A spring-closed gripper holds oily steel blanks by one edge. This is the jaw that moves. Distances x run forward from the robot's wrist centre, z sideways from the gripper's middle, and y toward the fixed jaw.

- The fixed jaw touches the blank at eight points: x = 230, z = ±10 and ±14; x = 282, z = ±2 and ±6. This jaw must press exactly opposite them, and nowhere else.
- With the jaws 3 mm apart, its contact level is y = 19.
- It sits between two steel cheeks, at z = ±16, each with holes for M4 screws at x = 240 and 274, y = 13.
- Behind it, the jaw root ends at x = 228; a screw head there reaches x = 232 and y = 8.5.
- Clamping force 280 to 316 N. Small blanks load only the front points.
- The blank must not slip or turn; small marks are allowed.
- 150 a year.

Flat faces would slide on oil, so the jaw has points that bite. Crossed 90° grooves at 4 mm pitch leave pyramids with tips 0.1 mm square. With 35 N on each, a tip presses with 3,500 MPa, well above the hardness of mild steel, and sinks in until it bears. Two rows 52 mm apart keep a large blank from turning.

Everything between and beside the points is milled 2 mm down, so nothing else touches the sheet.

The block is 56 × 32 × 10 mm. Its width fills the space between the cheeks, and its back at y = 9 clears the screw head by 0.5 mm. Four M4 threads, 8.5 mm deep, enter from the sides with 2 mm of metal before and behind them.

I mill it from tempered 42CrMo4 flat bar, which induction can harden at the teeth while the threads stay tough. Blackening protects it without rounding the tips.

The model, in OpenSCAD:

```openscad
// Moving jaw.

$fn = 96;
eps = 0.01;

JAW_FACE = 22;
JAW_GAP = 3;
MOVING_JAW = 10;
MOVING_JAW_HALF = 16;
TOOTH_PITCH = 4;
TOOTH_TIP = 0.1;
TOOTH_ROWS = [[230, 8], [282, 4]]; // place and width in pitches of two rows of four points, which bite through the oil and keep a blank from turning
TOOTH_DEPTH = (TOOTH_PITCH - TOOTH_TIP) / 2;
JAW_HEEL = TOOTH_ROWS[0][0] - TOOTH_PITCH / 2;
JAW_TOE = TOOTH_ROWS[1][0] + TOOTH_PITCH / 2;
PITCH = 0.7; // M4
CHEEK_JAW = [[240, 13], [274, 13]];
LEVEL = JAW_FACE - JAW_GAP; // tips of the teeth

module rect(u0, u1, v0, v1, r) {
    offset(r) offset(delta = -r)
        translate([u0, v0]) square([u1 - u0, v1 - v0]);
}

// An outline in x and z, extruded along y from start to end.
module slab(start, end) {
    translate([0, end, 0]) rotate([90, 0, 0])
        linear_extrude(end - start) children();
}

// A tapped hole down from z = 0, drilled two pitches past its depth.
module tapped_hole(d, depth) {
    translate([0, 0, -depth]) cylinder(d = d, h = depth + eps);
    translate([0, 0, -depth - 2 * PITCH])
        cylinder(d = d - PITCH, h = depth + 2 * PITCH);
}

// What is milled away between the rows, beside them and in the middle of the rear one.
module reliefs(half) {
    rear = TOOTH_ROWS[0][0] + TOOTH_PITCH / 2;
    front = TOOTH_ROWS[1][0] - TOOTH_PITCH / 2;
    slab(LEVEL - TOOTH_PITCH / 2, LEVEL + 1) {
        rect(rear, front, -half - 8, half + 8, 6.5);
        rect(rear - 2 * TOOTH_PITCH, rear + 2 * TOOTH_PITCH, -2 * TOOTH_PITCH, 2 * TOOTH_PITCH, 3.5);
        for (row = TOOTH_ROWS, side = [-1, 1])
            if (row[1] * TOOTH_PITCH / 2 < half)
                translate([row[0] + TOOTH_PITCH / 2, side * (row[1] * TOOTH_PITCH / 2 + 9)])
                    rect(-8, 8, -9, 9, 3.5);
    }
}

module vee(length) {
    linear_extrude(length, center = true)
        polygon([
            [0, -TOOTH_DEPTH], [TOOTH_DEPTH, 0], [TOOTH_DEPTH, 1],
            [-TOOTH_DEPTH, 1], [-TOOTH_DEPTH, 0]
        ]);
}

// Crossed 90 degree grooves that leave rows of points on the jaw's face.
module serration() {
    for (row = TOOTH_ROWS) {
        x = row[0];
        count = row[1];
        for (side = [-1, 1])
            translate([x + side * TOOTH_PITCH / 2, LEVEL, 0])
                vee(count * TOOTH_PITCH + 2);
        for (k = [0 : count])
            translate([x, LEVEL, TOOTH_PITCH * (k - count / 2)])
                rotate([0, 90, 0]) vee(TOOTH_PITCH + 2 * eps);
    }
}

difference() {
    slab(LEVEL - MOVING_JAW, LEVEL)
        rect(JAW_HEEL, JAW_TOE, -MOVING_JAW_HALF, MOVING_JAW_HALF, 0.5);
    reliefs(MOVING_JAW_HALF);
    serration();
    for (side = [0, 1], p = CHEEK_JAW)
        mirror([0, 0, side])
            translate([p[0], p[1], MOVING_JAW_HALF]) tapped_hole(4, 8.5);
}
```
